On the ground a 56.5 kg drone stands on two runners under its belly. This is the left one.

Stations run aft from the nose tip; heights are from the wing's chord plane.

- The belly is a curved plastic skin, in two panels that are butted and bonded at station 1,748, above the runner. About 64 mm out from the centre line its outside lies about 93 mm below the chord plane.
- Frames stand behind the skin at 1,730 and 1,950.
- The centre of mass moves between 1,780 and 1,975; the drone must not tip at either end.
- A folded airbag hangs between the runners, 55 mm out to each side and down to 121 mm below the chord plane. It must not touch the ground.
- Worst case, one runner takes the whole weight, 554 N.
- Grass and grit, -20 to 50 °C. Dragged short distances forwards and backwards.
- 60 a year.

The sole lies 136 mm below the chord plane, which keeps the airbag 15 mm off flat ground. It is flat from about station 1,744 to 2,030, so the centre of mass stays over it with 36 mm to spare at the front and 55 at the rear. The runner passes under both frames.

It is a solid bar 20 mm wide, its middle set 69 mm out, which leaves 4 mm to the airbag. Both ends slope up and blend into the sole with a 40 mm radius, so it slides over grass either way.

Grass sets the depth and the width. Soles 124 mm below the chord plane would leave only 3 mm under the airbag. If they were 10 mm wide, then with the centre of mass at 1,780 the weight would bear on about 78 mm of each, at 0.36 MPa, and so narrow a sole can sink 3 mm into soft turf. At 20 mm wide it bears on about 72 mm of each, at 0.19 MPa, with 15 mm to sink before the airbag touches. The added depth and width cost about 0.2 kg a runner.

The right runner has to match. Its designer is asked for a sole 136 mm below the chord plane and a bar 20 mm wide, from 59 to 79 mm out.

The upper face has to match a belly that curves in two directions. Sintered nylon makes that face without a tool, and PA12 is tough enough for knocks. The face is about 380 × 20 mm and is bonded on; with the whole weight on one runner it carries 0.07 MPa.

The model, in CadQuery:

```python
"""Left skid."""

import math
import cadquery as cq

CHORD_PLANE = 136  # above the floor, standing on its skids; keeps the airbag 15 off the ground
SKIN = 2
BOND = 0.07  # least glue line; skins are bonded with an elastic, gap-filling adhesive that lets them move with heat
FUSELAGE = [(8, 6, 6, 6, 0), (24, 13, 13, 13, 0), (100, 46, 43, 46, 0), (200, 78, 76, 73, 0), (300, 104, 107, 92, 0),
            (400, 126, 135, 105, 0), (550, 149, 172, 116, 0), (700, 158, 198, 118, 0), (900, 158, 221, 110, 0),
            (1100, 154, 234, 100, 50), (1260, 151, 238, 97, 110), (1600, 151, 238, 97, 170), (2020, 151, 238, 97, 180),
            (2200, 142, 223, 94, 175), (2400, 120, 191, 84, 156), (2600, 87, 149, 64, 126), (2700, 70, 127, 52, 110),
            (2800, 52, 100, 38, 90), (2860, 37, 76, 26, 60), (2900, 16, 46, 12, 40)]
WING = [(0, 830, 2836, 130), (100, 1120, 2832, 112), (160, 1295, 2826, 88), (220, 1465, 2816, 67), (280, 1618, 2805, 53),
        (340, 1730, 2794, 44), (400, 1798, 2785, 40), (460, 1843, 2781, 38), (580, 1932, 2774, 34)]
FULLNESS = 0.33  # how much fuller than an ellipse the fuselage is
BELLY_BLEND = (100, 375)  # span over which the shallow belly becomes the symmetric wing
RUN_OUT, SKIRT = 402, 10  # beyond the trim lines the mould line rounds off, and runs on past the parting plane
LOFT_STATIONS = [*range(420, 1140, 40), *range(1140, 1680, 30), *range(1680, 1960, 20), *range(1960, 2740, 30), 2734, 2754, 2776]
SKID_SPAN, SKID_WIDTH, SKID_RAMP, SKID = 69, 20, 30, (1690, 2084)  # under two frames, and under the centre of mass however it is loaded


def last_at(values, s):
    """Index of the last of these rising values that is not above s."""
    return sum(v <= s for v in values) - 1


def between(rows, s):
    """The row at s, on a fair curve through the given rows that never overshoots them."""
    k = min(max(last_at([r[0] for r in rows], s), 0), len(rows) - 2)
    step = rows[k + 1][0] - rows[k][0]
    t, out = (s - rows[k][0]) / step, []
    for c in range(1, len(rows[0])):
        rate = [(rows[j + 1][c] - rows[j][c]) / (rows[j + 1][0] - rows[j][0]) for j in (max(k - 1, 0), k, min(k + 1, len(rows) - 2))]
        p, q = (2 * a * b / (a + b) if a * b > 0 else 0 for a, b in zip(rate, rate[1:]))
        out.append((1 - t) ** 2 * ((1 + 2 * t) * rows[k][c] + t * step * p) + t * t * ((3 - 2 * t) * rows[k + 1][c] + (t - 1) * step * q))
    return out


def solve(rising, low, high):
    """Where a rising function passes zero."""
    for _ in range(40):
        middle = (low + high) / 2
        low, high = (low, middle) if rising(middle) > 0 else (middle, high)
    return high


def four_digit(c):
    """Thickness of a four-digit aerofoil at this share of the chord, 1 at its thickest."""
    return 2.969 * c ** 0.5 - 1.26 * c - 3.516 * c ** 2 + 2.843 * c ** 3 - 1.03 * c ** 4


def height_squared(x, y, side):
    """Square of the blended body's height above (side 1) or depth below (side -1) the chord plane; negative outside its plan."""
    x = abs(x)
    half, high, low, blend = between(FUSELAGE, y)
    square = high ** 2 * (1 - (x / half) ** 2) * (1 + FULLNESS * (x / half) ** 2)
    if blend > 0:
        nose, tail, thick = between(WING, x)
        c = (y - nose) / (tail - nose)
        wing = thick ** 2 * (four_digit(c) ** 2 if c > 0 else 2.969 ** 2 * c)
        wing -= (thick * four_digit(max(c, 0.3))) ** 2 * (max(x - RUN_OUT, 0) / 60) ** 3
        square /= 1 + max(-square, 0) / blend ** 2
        square = max(square, wing) + max(blend ** 2 - abs(square - wing), 0) ** 3 / (6 * blend ** 4)
    t = min(max((x - BELLY_BLEND[0]) / (BELLY_BLEND[1] - BELLY_BLEND[0]), 0), 1)
    return square * (1 if side > 0 else low / high + (1 - low / high) * t * t * (3 - 2 * t)) ** 2


def body_height(x, y, side=1):
    return side * max(height_squared(x, y, side), 0) ** 0.5


def body_normal(x, y, side=1):
    return cq.Vector(height_squared(x - 0.05, y, side) - height_squared(x + 0.05, y, side),
                     height_squared(x, y - 0.05, side) - height_squared(x, y + 0.05, side), 0.2 * body_height(x, y, side)).normalized()


def body_point(x, y, depth, side=1):
    """The point of station y, over span x of the mould line, that lies this deep under the outside of the skin."""
    n = body_normal(x, y, side)
    return cq.Vector(x, y, body_height(x, y, side)) + cq.Vector(n.x, 0, n.z) * ((SKIN - depth) / (1 - n.y ** 2))


def spread(y, side, count=30):
    """Places across a half section from the centre line to the rim, closer together where it turns."""
    rim = solve(lambda x: -height_squared(x, y, side), 0, WING[-1][0])
    fine = [cq.Vector(x, body_height(x, y, side), 0) for x in (rim * math.sin(k * math.pi / 300) for k in range(151))]
    run = [0]
    for k, (a, b) in enumerate(zip(fine, fine[1:])):
        run.append(run[-1] + (b - a).Length * (1 + 3 * math.exp((k - 150) / 14)))
    marks = [(last_at(run, s), s) for s in (run[-1] * k / count for k in range(count))]
    return [rim * math.sin((k + (s - run[k]) / (run[k + 1] - run[k])) * math.pi / 300) for k, s in marks] + [rim]


def curve(points):
    return cq.Edge.makeSpline(points, parameters=list(range(len(points))))


def both_sides(points):
    return [cq.Vector(-p.x, p.y, p.z) for p in points[:0:-1]] + points


def half_section(y, places, side, depth):
    """Points from the centre line to the rim, and on past the parting plane."""
    points = [body_point(x, y, depth, side) for x in places]
    return points + [points[-1] + cq.Vector(0.1 * k * k, 0, -side * k * SKIRT / 2) for k in (1, 2)]


def arch(points):
    """A section through points from the centre line outward, mirrored and closed by a floor."""
    points = both_sides(points)
    return cq.Wire.assembleEdges([curve(points), cq.Edge.makeLine(points[-1], points[0])])


def centre_body(side, depth):
    """Upper or lower half of the fuselage with both root fairings."""
    return cq.Solid.makeLoft([arch(half_section(y, spread(y, side), side, depth)) for y in LOFT_STATIONS])


side = 1

top, sole = -80, -CHORD_PLANE
skid = (
    cq.Workplane("YZ", origin=(side * SKID_SPAN, 0, 0))
    .polyline([(SKID[0], top), (SKID[0] + SKID_RAMP, sole), (SKID[1] - SKID_RAMP, sole), (SKID[1], top)])
    .close()
    .extrude(SKID_WIDTH / 2, both=True)
    .edges("|X").edges("<Z").fillet(40)
    .cut(cq.Workplane(obj=centre_body(-1, -BOND)))
)

result = skid
```
